This is the dark front of a charging dock. Infrared homing beams must pass it, and flame class V-0 applies.

Datum: dock's middle, floor; front at y = -84, mm.
- The shell, 260 x 168 with 30 mm corners, leans in 0.55 degrees from z = 4.7. It leaves open the front and corners, back to y = -56 at the top and -54.7 at the foot, and up to z = 119.6.
- Behind its wall above, a gap at y = -80.5 to -78.4 can hold your top edge. Ribs at x = ±20, ±58 and ±92 back it and close it at z = 122.7; between them there is room to the rear, and up to the roof at z = 129.6.
- 2.2 screws rise from the base at (±46, -76).
- Rubber duct, 42 x 24, corners 4, z = 28.6, with a stiff liner inside: grip it.
- Contact plungers, 9 x 17, at x = ±72, z = 81, slide 5 along y, noses at y = -107.6.
- Circuit board at y = -73.5, screw holes x = ±52, z = 81; beams leave at x = -8, 0, 8, z = 73.
- At z = 125.5: 3 mm lamp, x = 0; sensor with 2 mm holes 7 apart, x = -36.

60,000 a year.

Polycarbonate in a V0 grade, darkened with infrared-clear dye, passes infrared, hides the board and meets the flame class. The usual carbon black would stop the beams. Moulding lets one piece carry everything behind it.

The skin is 2.7 mm thick and continues the shell's curve round both corners. A field 0.9 deep is sunk into the front, so the beams cross only 1.8 mm.

Each plunger slides in a sleeve 15 mm long, from y = -80 to -95. It stands out from the front, so the plunger is guided close to its nose. The bore is 0.2 mm larger than the plunger on each side at its front.

The duct's window is 41.2 x 23.2 mm and pinches the rubber by 0.4 a side, which seals and holds it.

A tongue 1.8 mm thick and 196 long slips into the gap behind the shell's wall, so the top edge needs no screws. It rises in two places to carry the lamp and the sensor. At the foot, two lugs take the screws from the base, and two posts hold the board.

CAD program (FreeCAD, mm):

```python
"""Dock panel."""

import math

import FreeCAD as App
import Part
from FreeCAD import Vector

THICK = 2.4  # outer walls and tall ribs
DRAFT = 1
DEEP = 0.6  # draft of tall walls
OUT = 230  # side openings are cut out to here
SMALL_BOSS = 4.8
SMALL_PILOT = 1.7
PEG, GLUED = 2, 0.08  # locating pegs, and the play of a glued seat
PEG_TIGHT = 0.05  # interference of the moulded pegs that alone hold a switch or a sensor
DOCK_W, DOCK_D, DOCK_CORNER = 260, 168, 30
DOCK_DRAFT = 0.55
DOCK_BASE = 4.7
FASCIA_TOP = 119.5
DOCK_SEAM = 132
FIELD = (-95, 95, 58, 114)
CONTACT_X = 72
CONTACT_Z = 81
PLUNGER = (9, 17)
PLUNGER_Y = (-107.6, -80)
LAMP_Z = 125.5
BEACON_Y = -73.5
BEACON_SCREW_X = 52
FASCIA_LUG = (46, -76)
TONGUE_Y = (-80.3, -78.5)
TONGUE_Z = (117.4, 122.4)
NOZZLE = (42, 24)
NOZZLE_Z = 28.6
BAG_SENSOR = (-36, -73.5)
LAMP_SEAT = -74.8


def lean(height, angle=DEEP):
    return height * math.tan(math.radians(angle))


SIDES = (1, -1)  # left, right
FASCIA_LUGS = [(s * FASCIA_LUG[0], FASCIA_LUG[1]) for s in SIDES]


def rect(x0, x1, y0, y1, r=0, z=0):
    """A rectangular wire at height z, its corners rounded by r."""
    if not r:
        return Part.makePolygon([Vector(x0, y0, z), Vector(x1, y0, z), Vector(x1, y1, z), Vector(x0, y1, z), Vector(x0, y0, z)])
    centres = [(x1 - r, y1 - r), (x0 + r, y1 - r), (x0 + r, y0 + r), (x1 - r, y0 + r)]
    arcs = [Part.makeCircle(r, Vector(x, y, z), Vector(0, 0, 1), 90 * i, 90 * i + 90) for i, (x, y) in enumerate(centres)]
    edges = []
    for arc, following in zip(arcs, arcs[1:] + arcs[:1]):
        edges += [arc, Part.makeLine(arc.Vertexes[-1].Point, following.Vertexes[0].Point)]
    return Part.Wire(edges)


def tile(size, spot=(0, 0), grow=0):
    """The limits of a rectangle of that size about the spot."""
    w, h = size[0] / 2 + grow, size[1] / 2 + grow
    return spot[0] - w, spot[0] + w, spot[1] - h, spot[1] + h


def prism(limits, r, start, end, taper=DRAFT, along="Z"):
    """The rectangle, true at start, drawn to end; its sides lean in by taper. Limits along Y are in x and z."""
    way = -1 if along == "Y" else 1
    x0, x1, y0, y1 = limits
    outline = rect(x0, x1, y0, y1, r, way * start)
    if taper:
        d = lean(abs(end - start), taper)
        far = rect(x0 + d, x1 - d, y0 + d, y1 - d, r - d if r else 0, way * end)
        solid = Part.makeLoft([outline, far], True, True)
    else:
        solid = Part.Face(outline).extrude(Vector(0, 0, way * (end - start)))
    if along == "Y":
        solid = solid.rotated(Vector(0, 0, 0), Vector(1, 0, 0), 90)
    return solid


def rod(d, spot, start, end):
    """A cylinder along Y; the spot is (x, z)."""
    return Part.makeCylinder(d / 2, abs(end - start), Vector(spot[0], min(start, end), spot[1]), Vector(0, 1, 0))


def lower_body(inset=0):
    return prism(tile((DOCK_W, DOCK_D), grow=-inset), DOCK_CORNER - inset, DOCK_BASE, DOCK_SEAM, DOCK_DRAFT)


def fascia_field():
    """The part of the lower body that the black panel takes."""
    end, top, foot = DOCK_CORNER - DOCK_D / 2 - 2, FASCIA_TOP, DOCK_BASE - 20
    points = [(end + lean(top - foot), foot), (end, top), (-DOCK_D, top - lean(DOCK_D + end)), (-DOCK_D, foot)]
    outline = Part.makePolygon([Vector(-OUT, y, z) for y, z in points + points[:1]])
    return Part.Face(outline).extrude(Vector(2 * OUT, 0, 0))


def fascia_lug_holes():
    return [Part.makeCylinder(SMALL_PILOT / 2, 52.4, Vector(x, y, -40)) for x, y in FASCIA_LUGS]


CONTACTS, SLEEVE_Y = [(s * CONTACT_X, CONTACT_Z) for s in SIDES], -DOCK_D / 2 - 11


def above_base():
    return prism((-OUT, OUT, DOCK_BASE, OUT), 0, DOCK_CORNER - DOCK_D / 2, -DOCK_D, DEEP, "Y")


def sleeve_bores():
    return [prism(tile(PLUNGER, spot, 0.2), 1.7, SLEEVE_Y, PLUNGER_Y[1], -DEEP, "Y") for spot in CONTACTS]


front = -DOCK_D / 2
panel = lower_body().cut(lower_body(THICK + 0.3)).common(fascia_field())
panel = panel.common(above_base())
panel = panel.cut(prism(FIELD, 12, -OUT, 0, 0, "Y").cut(lower_body(0.9)))

# Sleeves of the contact plungers
sleeves = [prism(tile(PLUNGER, spot, 2.4), 3.4, PLUNGER_Y[1], SLEEVE_Y, DRAFT, "Y") for spot in CONTACTS]
panel = panel.fuse(sleeves).removeSplitter()
panel = panel.cut(sleeve_bores())
panel = panel.cut(prism(tile(NOZZLE, (0, NOZZLE_Z), -0.4), 4 - 0.4, -OUT, 0, 0, "Y"))

# Posts for the beacon board, and lugs for the screws from the base
board = [(s * BEACON_SCREW_X, CONTACT_Z) for s in SIDES]
post = BEACON_Y - (front + 2.6)
posts = [
    Part.makeCone(SMALL_BOSS / 2, SMALL_BOSS / 2 + lean(post, DRAFT), post, Vector(x, BEACON_Y, z), Vector(0, -1, 0))
    for x, z in board
]
panel = panel.fuse(posts).removeSplitter()
panel = panel.cut([rod(SMALL_PILOT, spot, BEACON_Y, front + 3.6) for spot in board])
lugs = [
    prism(tile((4.4, 8.4), (s * FASCIA_LUG[0], DOCK_BASE + 4.2)), 0, front + 2, FASCIA_LUG[1] + 2.4, 0, "Y")
    for s in SIDES
]
panel = panel.fuse(lugs).removeSplitter()
panel = panel.cut(fascia_lug_holes())

# The tongue behind the shell's wall; it carries the indicator and the bag sensor
x = BAG_SENSOR[0]
tongue = prism((-98, 98, *TONGUE_Z), 0, *TONGUE_Y, 0, "Y")
tongue = tongue.fuse(prism((x - 7, x + 7, TONGUE_Z[0], LAMP_Z + 3), 0, *TONGUE_Y, 0, "Y")).removeSplitter()
panel = panel.fuse(tongue).removeSplitter()
pegs = [rod(PEG + PEG_TIGHT, (x + s * 3.5, LAMP_Z), TONGUE_Y[1], TONGUE_Y[1] + 3) for s in SIDES]
lamp_block = prism((-4, 4, TONGUE_Z[1] - 2, LAMP_Z + 3.6), 0, TONGUE_Y[1], LAMP_SEAT, DRAFT, "Y")
panel = panel.fuse(pegs + [lamp_block]).removeSplitter()
panel = panel.cut(rod(3 + GLUED, (0, LAMP_Z), LAMP_SEAT, TONGUE_Y[1]))

result = panel.removeSplitter()
Part.show(result)
```
